A sliding wheel carrier hangs from a link, and the pin between them bears 800 N while the link rocks on it. The carrier is a 6 mm aluminium plate with a reamed 10 mm hole and, round it on a 12 mm radius, four holes for M4 countersunk screws that enter from behind, where only 2 mm is free. The link's flanged bush has a bore of 8 mm, a flange of 15 mm and a length of 9.5 mm, and starts 4 mm in front of the plate. The link must come off from the front for repair. Yearly need: 4,000.

Force and moment take separate ways into the soft plate. A 10 mm pilot, 5.5 mm long, carries the 800 N in the reamed hole. A 32 mm flange takes the moment. Its lever runs from the bush's middle to the pilot's, 8.75 + 2.75 = 11.5 mm, which makes 800 N x 11.5 mm = 9.2 Nm.

The flange is 4 mm thick, which sets the bush at its distance, and it is tapped M4 for the screws from behind.

The journal is 10 mm long for the 9.5 mm bush, so a washer on its tip leaves 0.5 mm of play. An M4 thread in the tip holds that washer, and the link comes off with one screw. At the journal's root the load bends it with 800 x 4.75 = 3.8 Nm, about 80 MPa round the drilled core, which is low for steel C45.

It is turned from bar in two chuckings. The journal is ground for the bush, and the pin is blackened.

The model, in CadQuery:

```python
"""Lug pin."""

import cadquery as cq

PITCH = {3: 0.5, 4: 0.7, 5: 0.8, 6: 1, 8: 1.25, 10: 1.5}
EASY = 0.02
CARRIER_W = 10
LINK_SEAT, BUSH = 14, (8, 10, 9.5, 15, 1)  # ISO 3547 flanged bush: bore, outside, length, flange, its thickness
LUG_PILOT, LUG_FLANGE_D, JOURNAL_L, LUG_SCREW_R, LUG_THREAD = (10, 5.5), 32, 10, 12, 9

LUG_FLANGE_T = LINK_SEAT - CARRIER_W
LUG_TIP = LUG_FLANGE_T + JOURNAL_L


def lug_pin_contours():
    """The journal side from its tip to the flange's back, and the pilot from its end."""
    journal, rim, pilot, foot = BUSH[0] / 2 - 0.02, LUG_FLANGE_D / 2, (LUG_PILOT[0] - EASY) / 2, -LUG_PILOT[1]
    front = [(journal - 0.3, LUG_TIP), (journal, LUG_TIP - 0.3), (journal, LUG_FLANGE_T), (rim - 0.3, LUG_FLANGE_T), (rim, LUG_FLANGE_T - 0.3), (rim, 0)]
    return front, [(pilot - 0.5, foot), (pilot, foot + 0.5), (pilot, 0)]


def make_lug_pin():
    """Hangs a carrier on its link: the pilot takes the 800 N in a reamed hole, the flange their moment"""
    front, back = lug_pin_contours()
    return (
        cq.Workplane("XZ")
        .polyline([(0, LUG_TIP), *front, *reversed(back), (0, -LUG_PILOT[1])])
        .close()
        .revolve(360, (0, 0, 0), (0, 1, 0))
        .faces(">Z")
        .workplane(origin=(0, 0, 0))
        .hole(4 - PITCH[4], LUG_THREAD + 2)
        .faces(">Z")
        .workplane(origin=(0, 0, 0))
        .hole(4, LUG_THREAD)
        .faces(">Z")
        .workplane(offset=-JOURNAL_L, origin=(0, 0, 0))
        .polarArray(LUG_SCREW_R, 45, 360, 4)
        .hole(4, LUG_FLANGE_T)
    )


result = make_lug_pin()
```
